- Runs along the top edge of a farm carrier's side wall and gives the bolted upper frame a straight seat.
- The wall is 4.76 mm steel plate; the rail stands on its top edge. Two vents, 18 deep, are cut down into that edge, 59.5 to 205.5 and 267.5 to 569.5 from the rear end, and the rail bridges them. Datum: the wall's outer face and top edge, and the chassis's rear end.
- The frame above is held by M6 weld studs on the rail's top, 4.2 inboard of the datum face and 119.5, 619.5 and 1,079.5 from the rear end.
- Room: a body panel's inner face lies 8.5 outboard. The panel's lower edge is 26 above the wall. A front cover begins 1,185.5 from the rear end.
- Load: about 50 kg of frame, bodywork and controls, tripled by bumps to 1.5 kN.
- Outdoors, with mud and spray. 200 a year.

A plate edge 4.76 mm wide can't seat a frame, so the wall needs a flat, stiff top. A square tube gives that from stock with one saw cut at each end. I take S235, which welds easily to the wall.

The 26 mm under the panel settles the size: 25.4 mm square. With its outer face level with the panel's inner face, the tube straddles the wall, with 8.5 mm outside it and 12.2 inside, so the load comes down close to the middle of the tube. The stud line falls on the tube's centre.

The wall is 3 mm. The studs are welded to it and pull on it, and the tube itself is welded to thicker plate; a thin wall would burn or dent at both. Over the vents the tube is a beam, and the rearmost stud stands over one of them. Even with all 1.5 kN in the middle of the longer vent, the moment is 1,500 x 302 / 4 = 113,000 N mm. On the tube's section modulus of 1,630 mm³ that is 70 N/mm², under a third of S235's yield. The length is 1,184.5 mm, from the rear end to 1 mm short of the front cover. There are no holes in it, as the studs stand on the surface.

The part in CadQuery (millimetres):

```python
"""Side rail."""

import cadquery as cq

TUB_END = 619.5
TUBE = 25.4
RAIL_WALL = 3
RAIL_FRONT = -565


def square_tube(size, wall, length):
    """Centred on the origin, along x."""
    bore = size - 2 * wall
    outer = cq.Workplane("YZ").rect(size, size).extrude(length / 2, both=True)
    inner = cq.Workplane("YZ").rect(bore, bore).extrude(length / 2, both=True)
    return outer.edges("|X").fillet(1.5 * wall).cut(inner.edges("|X").fillet(0.5 * wall))


result = square_tube(TUBE, RAIL_WALL, TUB_END - RAIL_FRONT)
```
